Design the fixed anchor for the rubber bands of a hopping leg, 50 a year. Datum: the leg's axis, at the level where the bands pass under the bar.

Six bands, each 4.7 mm wide, loop under it at x = ±13.3, ±19.6 and ±25.9. At full stroke they pull up with 64 N in all, 100,000 times. They are changed by hand and must not slip off the ends.

A guide block sits above, with its underside at z = 7.9 and a recess 8.2 x 9.2 mm, 0.5 mm deep. Plates stand at y = ±6.98. A 3.5 mm square rod slides through the middle.

The foot comes up at the end of the stroke and must be cushioned at z = 0. The cushion is a rubber pad, 8 x 9 x 5 mm, behind a striker plate, 10 x 10 x 1.5 mm. Both belong inside this part, and the pad needs room to bulge.

The arms bend at every landing, so I print the bar in PA12 powder on its side, with the layers running along them.

Each arm is 4 mm thick and 6.7 mm high near the hub. Three bands pull it with 32 N, which gives about 12 MPa where the arm meets its web. The underside is rounded so that it doesn't cut the rubber. Lips 3 mm deep at the ends keep the bands on, yet a band can be lifted over them by hand.

The hub fills the space between the plates. A pocket 10.8 mm square and 6.5 mm deep takes striker and pad, with room round the pad for its bulge. As this pocket interrupts the bar, tapered webs lead the arms' load into the hub's walls.

A spigot 0.4 mm high fits the guide block's recess and locates the bar for bonding. The bands press the bond together. The rod has a hole 4.5 mm square.

CAD program (OpenSCAD, mm):

```openscad
// Lower crossbar. Origin on the rod's axis, level with the band seats.

$fn = 96;

PLATE_T = 2.28;
SKIN_T = 0.8;
PLATE_GAP = 11;
PLATE_FACE = PLATE_GAP / 2 + PLATE_T;
SKIN_GAP = 2 * (PLATE_FACE - SKIN_T);
GUIDE_Z = [120, 176.3];
GUIDE_H = 11.6;
GUIDE_UNDERSIDE = GUIDE_Z[0] - GUIDE_H / 2;
ROD_W = 3.5;
BAR_WAY = ROD_W + 1;
// 60 Shore A: gives 2 mm to a blow of 0.11 J; PAD_SINK is the depth of the guide block's recess
PAD_W = 8;
PAD_D = 9;
PAD_T = 5;
PAD_SINK = 0.5;
// the pad bulges in a pocket of the crossbar, behind a plate that the foot strikes
PAD_ROOM = 10.8;
STRIKER_T = 1.5;
BAR_W = 68;
BAR_T = 4;
LIP_X = 30.3;
LOWER_SEAT = 106.3;
LOWER_LIP = 3;
LOWER_END = 5.3;
LOWER_ROOT = 6.7;
LOWER_KNEE_X = 19;
LOWER_HUB_W = 13.4;
BAND_X = 13.3;
BAND_W = 4.7;
eps = 0.01;

top = GUIDE_UNDERSIDE - LOWER_SEAT;
web_x = BAND_X - BAND_W / 2 - 0.2;
web_y = PAD_ROOM / 2 - 0.2;
spigot_h = PAD_SINK - 0.1;
way_chamfer = 0.3;

// A symmetric outline from its right half.
function both_sides(right) =
    concat(right, [for (i = [len(right) - 1 : -1 : 0]) [-right[i][0], right[i][1]]]);

module rounded_rectangle(w, d, r) {
    offset(r = r) square([w - 2 * r, d - 2 * r], center = true);
}

// The arms, with their long lower edges rounded
module arms() {
    r = BAR_T / 2 - 0.1;
    intersection() {
        rotate([90, 0, 0])
            linear_extrude(BAR_T + 2, center = true)
                polygon(both_sides([
                    [LIP_X + eps, 0],
                    [LIP_X + eps, LOWER_END],
                    [LIP_X, LOWER_END + 0.3],
                    [LOWER_KNEE_X, LOWER_ROOT]
                ]));
        rotate([90, 0, 90])
            linear_extrude(BAR_W, center = true)
                hull() {
                    for (side = [-1, 1])
                        translate([side * (BAR_T / 2 - r), r]) circle(r);
                    translate([-BAR_T / 2, r]) square([BAR_T, LOWER_ROOT]);
                }
    }
}

// Only the outer corners of a lip are rounded
module lip() {
    inner = [[LIP_X, LOWER_END + 0.3], [LIP_X, -LOWER_LIP], [LIP_X + 1, -LOWER_LIP]];
    rotate([90, 0, 0])
        linear_extrude(BAR_T, center = true)
            hull() {
                polygon(inner);
                offset(r = 1) offset(delta = -1)
                    polygon(concat(inner, [[BAR_W / 2, -0.8], [BAR_W / 2, LOWER_END]]));
            }
}

difference() {
    union() {
        arms();
        lip();
        mirror([1, 0, 0]) lip();

        // webs lead the arms round the pad's pocket
        linear_extrude(LOWER_ROOT)
            polygon(both_sides([
                [LOWER_HUB_W / 2, -web_y],
                [web_x, -BAR_T / 4],
                [web_x, BAR_T / 4],
                [LOWER_HUB_W / 2, web_y]
            ]));

        linear_extrude(top)
            rounded_rectangle(LOWER_HUB_W, SKIN_GAP - 0.2, 1.5);

        // spigot into the guide
        translate([-PAD_W / 2, -PAD_D / 2, top - eps])
            cube([PAD_W, PAD_D, spigot_h + eps]);
    }

    // way for the rod, chamfered at the top
    translate([-BAR_WAY / 2, -BAR_WAY / 2, -eps])
        cube([BAR_WAY, BAR_WAY, top + PAD_SINK + eps]);
    translate([0, 0, top + spigot_h - way_chamfer])
        linear_extrude(way_chamfer + eps, scale = 1 + 2 * (way_chamfer + eps) / BAR_WAY)
            square(BAR_WAY, center = true);

    // pocket for the pad and its striker
    translate([0, 0, -eps])
        linear_extrude(STRIKER_T + PAD_T + eps)
            rounded_rectangle(PAD_ROOM, PAD_ROOM, 2);
}
```
